- Purpose: a cross wall inside the right end of a card beam. It keeps top and bottom apart and square while the bridge, about 1.7 kg, is lifted by the beam.
- Datum: mid-height, and the inside face of the beam's back.
- Top and bottom linings are 124 mm apart.
- The linings' back flaps, 3 mm thick, cover the back except for 56 mm about mid-height. The linings stop at this wall's inner face.
- Two guide tubes, 9.525 mm in diameter, pass through 36 mm forward of the datum, 33.25 mm above and below mid-height. Other walls hold them; this one mustn't.
- The beam's front face is 65 mm forward.
- An end wall is glued to the outer face. Its own flaps, 50 mm long over all, are tucked between the beam's skin and the linings.
- The next wall stands 54 mm away, and its flaps come 23 mm toward this one.
- Dry room, no moving load. One a year.

A flat wall of this height would bear on neither lining, since both stop at its inner face. So I fold a flap at top and bottom, 26 mm long over all, which gives a broad glue face and holds the corner square. It leaves 8 mm to the opposite wall's flaps. The material is 3 mm card, laser-cut, scored and folded to a 124 mm height.

The back edge is stepped. A tongue 55.8 mm high reaches the back skin at mid-height, and wider shoulders end 3 mm earlier, level with the inner face of the linings' flaps. No flap lies behind the shoulders, so they stand 3 mm clear of the back skin and only the tongue meets it. That does no harm, since the end wall glued to this one reaches the skin over 118 mm.

The two guide holes are 10.1 mm, 0.3 mm clear all round, so the tubes take their line from the walls that hold them. A 10 mm hole lies midway between them. Nothing passes through it, since the beam's lead screw ends about 150 mm short of this wall; it can be left out. The front edge is flush with the beam, and it and the flaps' edges carry shallow notches on 8 mm pitch.

CAD program (FreeCAD, mm):

```python
"""Pierced bay wall. x is up from mid-height, y toward the beam's back, z from the outer face toward the next wall.
y = 0 is the beam's mid-depth; the inside face of the back, the brief's datum, is at y = 31."""

import math

import FreeCAD as App
import Part
from FreeCAD import Vector

T = 3
FLUTE_PITCH = 8
FLUTE_MOUTH = 6
FLUTE_DEPTH = 1.5
FOLD_R = T  # each fold is scored from outside, and glue is run into the open score; the crease is drawn round
PLAY = 0.1  # of a tab in card, which gives
BEAM_H = 142
BEAM_D = 68
FRONT_Y = -BEAM_D / 2
BACK_Y = BEAM_D / 2
INSIDE_H = BEAM_H - 6 * T  # at top and bottom the beam's skin, the end wall's flap and the lining lie on each other
BAY_FLAP = 26
BACK_OPEN_BAY = 56
AXIS_Y = -5
GUIDE_D = 9.525  # 3/8 inch tube
GUIDE_PITCH = 66.5
FLOAT = 0.3  # clearance all round a guide that passes freely
SCREW_HOLE = 10


def flutes(length):
    """The open flutes along an edge that lies on the x axis."""
    count = int(length / FLUTE_PITCH)
    notches = []
    for i in range(count):
        x = (i - (count - 1) / 2) * FLUTE_PITCH
        notches.append(Part.Face(Part.makePolygon([
            Vector(x - FLUTE_MOUTH / 2, 0, 0),
            Vector(x, -FLUTE_DEPTH, 0),
            Vector(x + FLUTE_MOUTH / 2, 0, 0),
            Vector(x, FLUTE_DEPTH, 0),
            Vector(x - FLUTE_MOUTH / 2, 0, 0),
        ])))
    return Part.makeCompound(notches)


def folded(span, flap, y0, y1):
    """A web on XY, span wide, with a flap folded up at each side."""
    half = span / 2
    bend = FOLD_R + T
    flat = half - bend
    outside = bend * math.sqrt(0.5)
    inside = FOLD_R * math.sqrt(0.5)

    def line(xa, za, xb, zb):
        return Part.LineSegment(Vector(xa, y0, za), Vector(xb, y0, zb)).toShape()

    def arc(xa, za, xm, zm, xb, zb):
        return Part.Arc(Vector(xa, y0, za), Vector(xm, y0, zm), Vector(xb, y0, zb)).toShape()

    profile = Part.Wire([
        line(-half, flap, -half, bend),
        arc(-half, bend, -flat - outside, bend - outside, -flat, 0),
        line(-flat, 0, flat, 0),
        arc(flat, 0, flat + outside, bend - outside, half, bend),
        line(half, bend, half, flap),
        line(half, flap, half - T, flap),
        line(half - T, flap, half - T, bend),
        arc(half - T, bend, flat + inside, bend - inside, flat, T),
        line(flat, T, -flat, T),
        arc(-flat, T, -flat - inside, bend - inside, -half + T, bend),
        line(-half + T, bend, -half + T, flap),
        line(-half + T, flap, -half, flap),
    ])
    return Part.Face(profile).extrude(Vector(0, y1 - y0, 0))


def guide_holes():
    return [
        Part.makeCylinder(GUIDE_D / 2 + FLOAT, T, Vector(x, AXIS_Y, 0))
        for x in (-GUIDE_PITCH / 2, GUIDE_PITCH / 2)
    ]


flap = BAY_FLAP
centre_hole = SCREW_HOLE

bend = FOLD_R + T
wall = folded(INSIDE_H, flap, FRONT_Y, BACK_Y - 2 * T - FOLD_R)

# shoulders level with the linings' back flaps and, at mid-height, a tongue to the back skin
shoulder_w = INSIDE_H - 6 * T
tongue_w = BACK_OPEN_BAY - 2 * PLAY
shoulders = Part.makeBox(shoulder_w, BACK_Y - 2 * T, T, Vector(-shoulder_w / 2, 0, 0))
tongue = Part.makeBox(tongue_w, BACK_Y - T, T, Vector(-tongue_w / 2, 0, 0))
wall = wall.multiFuse([shoulders, tongue]).removeSplitter()

web_flutes = flutes(INSIDE_H - 2 * bend)
web_flutes.translate(Vector(0, FRONT_Y, 0))
wall = wall.cut(web_flutes.extrude(Vector(0, 0, T)))

flap_flutes = flutes(flap - bend)
flap_flutes.Placement = App.Placement(
    Vector(-INSIDE_H / 2, FRONT_Y, (bend + flap) / 2),
    App.Rotation(Vector(0, 1, 0), -90),
)
wall = wall.cut(flap_flutes.extrude(Vector(INSIDE_H, 0, 0)))

holes = guide_holes()
holes.append(Part.makeCylinder(centre_hole / 2, T, Vector(0, AXIS_Y, 0)))
wall = wall.cut(Part.makeCompound(holes))

result = wall.removeSplitter()
Part.show(result)
```
